Two upright side supports hold a navigation lidar, its guard and a warning lamp, about 3 kg, in front of a truck's mast head, where sway would spoil the lidar's reading. Each support is screwed to a stay with three M8 threads in a vertical line, 36, 108 and 180 above the supports' lower edge; the stay reaches from 16 ahead of that line to 29 behind it, and up to 195. Above them lies a cap, its underside 234 high and 18 to 108 ahead of the line, and at the bottom, between the supports, a lamp sill 26 to 104 ahead; the fixed mast tie is 2 below the lower edge, and 600 supports go into a year's trucks.

Sway matters more than strength here, so each side is one flat 8 mm plate of S235 on edge, with no joint between the stay and the cap. The three M8 screws, 144 mm apart over all, hold it upright against the weight that hangs in front of them.

The plate runs from 14 behind the screw line to 108 ahead, flush with the cap's front. Above the stay's top, at 195, there is nothing left to screw to, so only the cap's own depth of 90 mm goes on up to 234. Cap and sill are welded to the plates.

Laser cutting makes the outline and the 9 mm screw holes in one pass. Without bends the plate has no hand, and the same piece serves left and right. Four 4.5 mm holes near the front edge are cut with the rest.

CAD program (CadQuery, mm):

```python
"""Post cheek: one side support, drawn lying flat.

x runs to the rear, with the screw line at -334; y runs up, with the lower edge at 1650.
"""

import cadquery as cq

CLEAR = {3: 3.4, 4: 4.5, 5: 5.5, 6: 6.6, 8: 9, 10: 11, 12: 13.5, 16: 17.5}  # ISO 273 medium
SIDES = (1, -1)  # above, below
POST_T = 8
POST_Y = (-442, -352)
POST_Z = (1650, 1884)
STAY_TOP = 1845
POST_TAIL = -320
POST_SCREWS = [(-334, z) for z in (1686, 1758, 1830)]
POST_HOLES, POST_HOLE_D = [(y, 1805 + side * rise) for y, rise in ((-434, 33), (-422, 21)) for side in SIDES], 4.5

result = (
    cq.Workplane("XY")
    .polyline([
        (POST_Y[0], POST_Z[0]),
        (POST_TAIL, POST_Z[0]),
        (POST_TAIL, STAY_TOP),
        (POST_Y[1], STAY_TOP),
        (POST_Y[1], POST_Z[1]),
        (POST_Y[0], POST_Z[1]),
    ])
    .close()
    .extrude(POST_T)
    .edges("|Z and (not >Y)")  # the two top corners stay sharp
    .fillet(4)
    .faces(">Z")
    .workplane(origin=(0, 0, 0))
    .pushPoints(POST_SCREWS)
    .hole(CLEAR[8])
    .faces(">Z")
    .workplane(origin=(0, 0, 0))
    .pushPoints(POST_HOLES)
    .hole(POST_HOLE_D)
)
```
